Two folding blades of a drone's propeller are trapped between a hub and this upper plate. The datum is the hub's underside on the rotor axis. The hub has a post 8 mm across and 5.6 mm high, and 9 mm to either side a boss 4 mm across that reaches 8.2 mm up. A blade root with its spring washer fills the space round each boss from 3.5 to 7.7 mm. A 2 mm rivet runs through each boss, and its head, 3.6 mm across and 0.6 mm high, must seat at 9.1 mm. At 11,500 rpm each blade, of about 2.2 g with its mass centre 40 mm out, pulls outward. Both blades must swing freely by 90° each way. Four are needed for each aircraft, 80,000 a year.

The pull is 0.0022 x 1,204² x 0.040 = 128 N a blade, and the cap takes about half of it. PA6-GF30 is strong and light enough, and the volume suits moulding.

The plate is 1.9 mm thick, from 7.7 to 9.6 mm, and 30 mm long. Shallow holes, 4 mm wide and 0.5 mm deep, take the tips of the hub's bosses. So the pull passes straight into the cap, at 64/(4 x 0.5) = 32 MPa, and not through the rivets alone. Oval recesses 0.5 mm deep seat the rivet heads at 9.1 mm.

The two blades pull against each other through the waist. It is 7.6 mm wide less a 2.6 mm centre hole, and the plate alone carries about 7 MPa there. Under it a round boss, 2.1 mm high, stands on the hub's post. Under the rivets, 9 mm out, the tips of the hub's bosses meet the floors of their holes at 8.2 mm, so riveting cannot pinch the blades. The sides lean 8° for draft.

CAD program (CadQuery, mm):

```python
"""Hub cap."""

import math
import cadquery as cq

STUB_H = 5
HUB_LENGTH = 30
HUB_WIDTH = 9.4
HUB_WAIST = 7.6
HUB_DECK, HUB_GAP, HUB_PLATE = 3.5, 4.2, 1.9
HUB_EYE_D = 2.6
HUB_OVAL = (7.6, 4.2, 7.6, 0.5)
BLADE_PIVOT = 9
BLADE_BOSS_D = 4
BLADE_BOSS_LAP = 0.5
RIVET_D = 2


def tan(degrees):
    return math.tan(math.radians(degrees))


BLADE_PINS = [(BLADE_PIVOT, 0), (-BLADE_PIVOT, 0)]
HUB_POST_TOP, HUB_TOP = STUB_H + 0.6, HUB_DECK + HUB_GAP + HUB_PLATE


def hub_outline(inset=0.0):
    """The waisted outline, moved inward by inset, with its corners rounded."""
    slope = (HUB_WIDTH / 2 + 0.6 - HUB_WAIST / 2) / (HUB_LENGTH / 2)
    end = HUB_LENGTH / 2 - inset
    waist = HUB_WAIST / 2 - inset * math.hypot(1, slope)
    wide = waist + slope * end
    corners = [(0, -waist), (end, -wide), (end, wide), (0, waist), (-end, wide), (-end, -wide)]
    return (
        cq.Sketch()
        .polygon(corners + corners[:1])
        .vertices(cq.selectors.BoxSelector((-1, -HUB_WIDTH, -1), (1, HUB_WIDTH, 1)))
        .fillet(10 + inset)
        .reset()
        .vertices("<X or >X")
        .fillet(4.4 - inset)
        .reset()
    )


deck, (length, width, place, depth) = HUB_DECK + HUB_GAP, HUB_OVAL

plate = (
    cq.Workplane("XY", origin=(0, 0, deck))
    .placeSketch(
        hub_outline(),
        hub_outline(HUB_PLATE * tan(8)).moved(cq.Location(cq.Vector(0, 0, HUB_PLATE))),
    )
    .loft(ruled=True)
)
post = cq.Workplane("XY", origin=(0, 0, HUB_POST_TOP)).circle((HUB_WAIST - 0.4) / 2).extrude(deck - HUB_POST_TOP)
eye = cq.Workplane("XY", origin=(0, 0, HUB_POST_TOP)).circle(HUB_EYE_D / 2).extrude(HUB_TOP - HUB_POST_TOP)
ovals = (
    cq.Workplane("XY", origin=(0, 0, HUB_TOP))
    .pushPoints([(place, 0), (-place, 0)])
    .slot2D(length, width)
    .extrude(-depth)
)
boss_seats = (
    cq.Workplane("XY", origin=(0, 0, deck))
    .pushPoints(BLADE_PINS)
    .circle(BLADE_BOSS_D / 2)
    .extrude(BLADE_BOSS_LAP)
)
rivet_holes = (
    cq.Workplane("XY", origin=(0, 0, deck))
    .pushPoints(BLADE_PINS)
    .circle((RIVET_D + 0.1) / 2)
    .extrude(HUB_PLATE)
)

result = plate.union(post).cut(eye).cut(ovals).cut(boss_seats).cut(rivet_holes)
```
